This is the hand grip of the union nut that couples a foam lance to a pressure washer's gun; 20,000 are needed a year. Measured toward the gun from the rear face of the lance's valve cover, a knurled brass thread ring lies from 49.4 to 65.4 mm. It is 26 mm in diameter, with a groove 1.5 mm smaller in diameter from 2 to 4.5 mm behind its front end, and must be joined to the grip for good. A 17.5 mm spigot runs through the middle, and a centring ring of 34.5 mm outside diameter stands 3.5 mm out of the cover to steady the grip's front. The gun's body begins at 67.5 mm. Wet, gloved hands apply up to 5 N·m; the brass ring itself takes the pressure load.

Only hand torque reaches this piece, so it can be plastic: PA6-GF30, moulded round the brass ring. At the ring's surface 5 N·m is 385 N, spread over 26π x 16 = 1,300 mm², or 0.3 MPa. The ring's groove fills with plastic and stops it from sliding out.

A solid grip 45 mm across would sink and warp, so it is cored from both ends. That leaves a shell of 2.5 to 3.5 mm between the ribs, a hub of similar wall round the ring, and a 3 mm web between them. Through the ribs the shell is up to 5 mm thick, and at the rear end of the flutes it narrows to 1.3 mm. Even without the ribs, that neck has 165 mm² at a radius of 20 mm, so 5 N·m shears it with 1.5 MPa, which PA6-GF30 bears easily. The front bore is 35 mm and runs on the cover's ring with 0.25 mm a side.

The grip is 66 mm long and ends 1 mm short of the gun's body. It grows from 40 mm at the front to 45 at the rear. Twelve ribs, 3.5 mm wide at the front and 4.5 at the rear, give wet gloves a hold on the front 32 mm. The flutes between them open toward the front, so the cavity draws straight off without slides.

The part in CadQuery (millimetres):

```python
"""Coupling nut. z = 0 is its front end, 0.5 mm from the valve cover's rear face, and z runs toward the gun."""

import math
import cadquery as cq

DRAFT = 0.6
TAPER = 2 * math.tan(math.radians(DRAFT))  # change of a moulded diameter along 1 mm
TAIL_X = 35
NUT_D, NUT_X, NUT_L, NUT_WALL, NUT_R = 45, 17, 66, 2.5, 2
NUT_FRONT_D, FLUTE_L, RIBS, RIB_W, RIB_START = 40, 32, 12, 4.5, 3
SHANK_L = 34
SHOULDER_D = 20
NUT_INSERT_D = 26
NUT_INSERT_L = 16
INSERT_LIP = 3
NUT_WEB = 28.5
INSERT_GROOVE = (1.5, 2, 4.5)  # keys an insert in its moulding: less in diameter, from, to
NUT_INSERT_X = TAIL_X + SHANK_L - INSERT_LIP - 0.1


def revolved(*points):
    """A round piece, from the (diameter, z) points of its half section."""
    return (
        cq.Workplane("XZ")
        .polyline([(d / 2, z) for d, z in points])
        .close()
        .revolve(360, (0, 0, 0), (0, 1, 0))
    )


def strip(outline, width, start, end):
    """A drafted strip of a revolved outline, widest at start: a rib or a flute."""
    narrow = width / 2 - abs(end - start) * math.tan(math.radians(1))
    wedge = (
        cq.Workplane("YZ")
        .polyline([(-width / 2, start), (width / 2, start), (narrow, end), (-narrow, end)])
        .close()
        .extrude(max(d for d, _ in outline))
    )
    return revolved(*outline).intersect(wedge)


def insert_room(d, length):
    """The outside of an insert, and so the room that it takes in its moulding."""
    less, start, end = INSERT_GROOVE
    return revolved((0, 0), (d, 0), (d, start), (d - less, start), (d - less, end), (d, end), (d, length), (0, length))


seat, waist = NUT_INSERT_X - NUT_X, NUT_D - 0.6
front, rear, hub, ledge = NUT_FRONT_D - 2 * NUT_WALL, NUT_D - 2 * NUT_WALL, NUT_INSERT_D + 2 * NUT_WALL, seat - NUT_WALL

nut = revolved(
    (0, 0), (NUT_FRONT_D - 1, 0), (NUT_FRONT_D, 0.6), (NUT_FRONT_D + 1.6, FLUTE_L - 0.5), (waist, FLUTE_L), (NUT_D + 0.2, NUT_L), (0, NUT_L),
).faces(">Z").edges("%CIRCLE").fillet(NUT_R)

rib = strip(
    [(front + 2, RIB_START), (NUT_FRONT_D + 0.5, RIB_START), (waist - 1.8, RIB_START + 1), (waist - 0.4, FLUTE_L / 2), (waist, FLUTE_L), (front + 2, FLUTE_L)],
    RIB_W, FLUTE_L, 0,
)
for i in range(RIBS):
    nut = nut.union(rib.rotate((0, 0, 0), (0, 0, 1), i * 360 / RIBS))

# Cored from both ends, down to a web whose hub holds the insert at the mouth
nut = nut.cut(revolved(
    (0, 0), (front, 0), (front - NUT_WEB * TAPER, NUT_WEB), (NUT_INSERT_D + 0.4, NUT_WEB), (NUT_INSERT_D, ledge), (SHOULDER_D + 1, ledge), (SHOULDER_D + 1, seat), (0, seat),
))
top, floor = seat + NUT_INSERT_L, NUT_WEB + NUT_WALL + 0.5
nut = nut.cut(revolved((0, NUT_L), (rear, NUT_L), (rear - 1, floor), (hub + 0.5, floor), (hub - 0.5, top), (0, top)))
nut = nut.cut(insert_room(NUT_INSERT_D, NUT_INSERT_L).translate((0, 0, seat)))

result = nut
```
